Two belt idlers in each machine run on pairs of ball bearings with a 20 mm bore. This part clamps the inner rings to the axle, using an M8 screw into the axle's end. Measure from the upper bearing's outer face: the axle ends 0.5 mm below it, the inner ring is about 27 mm across, and a circlip with a 37 mm opening lies on the outer ring. The turning wheel ends 5 mm above the face. On one of the idlers a shim ring of 25 mm diameter and a support plate also bear on this part, 19 mm above the face, and must be kept clear of the wheel. The parts stand still while the wheel turns round them. Yearly need: 40.

Only the inner ring may be touched, so the cap ends in a nose of 25 mm diameter, inside the 27 mm ring and well clear of the circlip. The nose is 7 mm long. The wider body therefore begins 2 mm beyond the turning wheel.

The body is 34 mm across, wider than the shim ring that it carries. The whole length is 19 mm, so the same cap serves the idler with a support plate and the one without. A plain 9 mm hole passes the M8 screw. Because the axle stops half a millimetre short, the screw's force goes through the cap into the rings. It is turned from free-cutting steel bar and blackened.

The part in FreeCAD (millimetres):

```python
"""Idler cap, from its outer end at z = 0. The nose points up and meets the bearing's face at z = 19."""

import FreeCAD as App
import Part
from FreeCAD import Vector

CLEAR = {4: 4.5, 5: 5.5, 6: 6.6, 8: 9, 10: 11, 12: 14}  # ISO 273 medium, but M12 has 0.5 more
PULLEY_W = 32
IDLER_BEARING = (20, 42, 12)
IDLER_FLOOR = 3
AXLE_COLLAR = 25
AXLE_OUT = 14
CAP_D = 34
CAP_NOSE = 7
CAP_L = PULLEY_W + AXLE_OUT - IDLER_FLOOR - 2 * IDLER_BEARING[2]


def disc(d, z0, z1):
    return Part.makeCylinder(d / 2, z1 - z0, Vector(0, 0, z0))


p = disc(CAP_D, 0, CAP_L - CAP_NOSE)
p = p.fuse(disc(AXLE_COLLAR, 0, CAP_L)).removeSplitter()
p = p.makeChamfer(0.5, [e for e in p.Edges if abs(e.CenterOfMass.z - CAP_L) < 0.01])
p = p.cut(disc(CLEAR[8], 0, CAP_L))

result = p
Part.show(result)
```
